- One of nine pieces that form the rounded cup round an eyepiece of opera glasses; it rests against the user's face.
- Datum: the eyepiece's axis, and the top face of its upper band at height 0.
- Eyepiece: core 25.0 mm in diameter up to 5.1; band 27.8 mm in diameter, milled 0.2 mm deep. A groove round the core, 22.4 mm in diameter, runs from 0 to 2.0 and is free for use.
- Above: a flat ring, 27.7 mm in diameter, with its underside at 5.2.
- Cemented to core and band with 0.1 mm bond lines; 0.1 mm seams between pieces.
- Load: 50 N down, at worst on one piece.
- It should look like mother-of-pearl, with no flaw on the visible face. Natural shell is not available.
- Skin contact; -10 to 45 °C.
- 27,000 a year.

27,000 a year justifies a mould, so the segment is pearlescent acrylic, buffed after cementing.

Each covers 40 degrees less its seam. It is 5 mm high, with its back at 12.6 mm radius and its face at 15.6 mm, rounded to R3 for the skin. The seat on the band is about 10 mm², so 50 N on one piece gives some 5 MPa.

The mould's gate must not mark the face or hold the piece off its seat. I put it on a pad at the back, 5 mm wide and 1.5 mm high, which reaches in to 11.8 mm from the axis. The pad lies in the core's groove with at least 0.6 mm free behind it, room for the stub left when the gate is nipped off. The rest of the back stays clean for the cement.

The model, in CadQuery:

```python
"""Eyecup segment, centred on +x; z = 0 is at half its height, 2.6 mm above the top face of the eyepiece's band."""

from math import cos, pi, sin, sqrt
import cadquery as cq

CROWN_R = 3  # rounding of the face
GLUE = 0.1  # bond line of cream-tinted flexible epoxy
SEAM = 0.1  # between neighbouring segments: filled by the cement, and buffed flush
CUP_R = 15.6
CUP_H = 5
CUP_SEGMENTS = 9
CUP_CORE_R = 12.5
PAD_X, PAD_W, PAD_H = 11.8, 5, 1.5  # the gate pad on a segment's back


def sector(profile, count):
    """One of so many pieces of pearl round a ring, centred on +x, less the seams."""
    piece = profile.revolve(360 / count, (0, 0), (0, 1)).rotate((0, 0, 0), (0, 0, 1), -180 / count)
    tip = SEAM / 2 / sin(pi / count)
    reach = 2 * CUP_R
    x, y = tip + reach * cos(pi / count), reach * sin(pi / count)
    wedge = cq.Workplane("XY").polyline([(tip, 0), (x, -y), (x, y)]).close().extrude(CUP_H, both=True)
    return piece.intersect(wedge)


def crown(profile, radius, height, arc):
    """An upright face that bulges to the radius at half its height."""
    edge = radius - arc + sqrt(arc**2 - height**2 / 4)
    return profile.lineTo(edge, -height / 2).threePointArc((radius, 0), (edge, height / 2))


inside = CUP_CORE_R + GLUE
profile = cq.Workplane("XZ").moveTo(inside, -CUP_H / 2)
profile = crown(profile, CUP_R, CUP_H, CROWN_R).lineTo(inside, CUP_H / 2).close()

pad = cq.Workplane("XY", origin=(PAD_X, 0, -CUP_H / 2)).box(
    inside + GLUE - PAD_X, PAD_W, PAD_H, centered=(False, True, False)
)

result = sector(profile, CUP_SEGMENTS).union(pad)
```
